A cable of 4 mm runs down an exoskeleton's thigh, which can be set up to 60 mm longer or shorter than its middle length. This part guides and covers it between the knee clamp and the thigh housing. Measure from the bottom of its seat in the clamp.

- Seat: 18.1 mm bore, 8 mm deep.
- The housing's end has a wiper with an 18.4 mm hole, and behind it a groove for 18.5 mm. At the longest setting the wiper spans 161 to 163 mm from the datum, and the part must still pass through it.
- At the shortest setting a wall stands 187 mm away. Spare cable is coiled in front of that wall, so leave at least 20 mm.
- More spare cable lies inside the part, in a coil 14 mm across.
- No load but handling. Its edges mustn't hurt the cable.
- 80 a year.

Seat and wiper settle the outside at 18 mm, and the coil needs more than 14 mm inside. Standard 6061 tube, 18 × 1, leaves 16 mm, so the coil can slide and pay out with 1 mm round it.

Length has a narrow window. It must exceed 163 mm to stay in the wiper at the longest setting, and be no more than 167 mm to leave 20 mm for the outer coil at the shortest. I choose 165 mm: 2 mm past the wiper, and 22 mm for the coil.

Nothing else is needed, so the part is sawn square and deburred inside and outside at both ends for the cable's sake: the outer coil can rest on the rim. It carries no load, and glue in the 8 mm seat holds it without a hole or thread in a 1 mm wall.

The part in CadQuery (millimetres):

```python
"""Thigh conduit."""

import cadquery as cq

conduit = 18
conduit_length = 165
bore = conduit - 2

result = cq.Workplane("XY").circle(conduit / 2).circle(bore / 2).extrude(conduit_length)
```
